Cooling air in our RF generator should run through the shield box, where the coils are, but it can also slip past between the box and the outer covers. This part blocks that way round. Its place is towards the rear of the box. One per generator, 500 a year.

Dimensions in mm, x from the middle, z from the chassis plate on which the box stands:

- Shield box: 192 wide outside, top at z 48. This part is glued to its lid.
- Covers: 213 wide inside, top at z 55.5. Between x -93 and -72 the lip of one cover lies under the other's top and reaches down to z 54. They slide on sideways after this part is in place, and come off again for service.
- Cable looms: one along each side of the box, centred at x ±102, reaching up to z 9.4. They must stay free.

The only load is the fans' pressure, at most 330 Pa. Air is at 10 to 40 C where it enters.

The gap to close runs over the box and down both sides: 213 x 7.5 + 2 x 10.5 x 48 = 2,600 mm², or 26 cm². An upside-down U fills it, with a strip on top and a leg at each side.

I make it of foam, since the covers slide across it and it has to give way without scratching them or holding them off. It is 10 mm thick.

On a U only as big as the gap, nothing but the covers' lip presses, and half a millimetre of play in the sheet metal at the top and each side opens slits of (213 - 21 + 2 x 43.5) x 0.5 = 140 mm². So the outline is 1.5 mm bigger than the gap at each outer side, and at the top between x -65 and 65. That makes 12 mm legs and a 9 mm strip, 216 wide and 45 high in all. Further out the strip stays 7.5 mm high: the lip squeezes it by 1.5 mm, and no foam stands above the lip for the other cover to catch.

The covers' edges would run into square corners of foam as they slide on. So the raised part ends in slopes of 1 in 2, and the upper outer corners are cut off, 3 mm down and 6 mm in. I take a soft foam, since it is squeezed by up to a fifth, 1.5 of 7.5 mm under the lip. Where the top is not squeezed, half a millimetre of play still leaks 62 x 0.5 = 31 mm², and the two cut corners leak 10 mm² more, together under 2% of the gap.

The legs stop 12 mm above the chassis plate, 2.6 mm clear of the highest loom. That leaves 2 x 10.5 x 12 = 250 mm² open, a tenth of the original gap, and the looms fill part of it. Closing the rest would need a cut-out fitted round each loom.

The outline is plain and has one thickness, so a steel-rule die cuts the piece in one stroke.

The model, in FreeCAD, with the foam not yet squeezed:

```python
"""Air seal. Foam between lid and covers, so that the air goes through the shield; the looms pass under its legs.

Y is up and starts 8 mm below the chassis plate (DECK); Z runs through the thickness."""

import FreeCAD as App
import Part
from FreeCAD import Vector

WIDTH = 216
HEIGHT = 130
SHEET = 1.5
TOP = HEIGHT / 2
DECK = 8
SHIELD_T = 1
SHIELD_W = 189
SHIELD_H = 47
AIR_SEAL_T = 10
SKIRT_X = SHIELD_W / 2 + SHIELD_T
SQUEEZE = 1.5  # soft foam beyond the gap, at each outer side and on the raised part of the top
RAISED_X = 65  # the raised part ends here, clear of the covers' lip
CORNER = (6, 3)  # cut off the upper outer corners, in and down, so that the covers slide on

foot = DECK + 12
side = WIDTH / 2 - SHEET + SQUEEZE
top = TOP - SHEET
gap = 2 * SKIRT_X + SHIELD_T
half = [(side, foot), (side, top - CORNER[1]), (side - CORNER[0], top),
        (RAISED_X, top), (RAISED_X - 2 * SQUEEZE, top + SQUEEZE)]  # slope of 1 in 2
points = [Vector(x, y, 0) for x, y in half + [(-x, y) for x, y in reversed(half)]]
seal = Part.Face(Part.makePolygon(points + points[:1])).extrude(Vector(0, 0, AIR_SEAL_T))
seal = seal.cut(Part.makeBox(gap, DECK + SHIELD_H + SHIELD_T - foot, AIR_SEAL_T, Vector(-gap / 2, foot, 0)))

result = seal
Part.show(result)
```
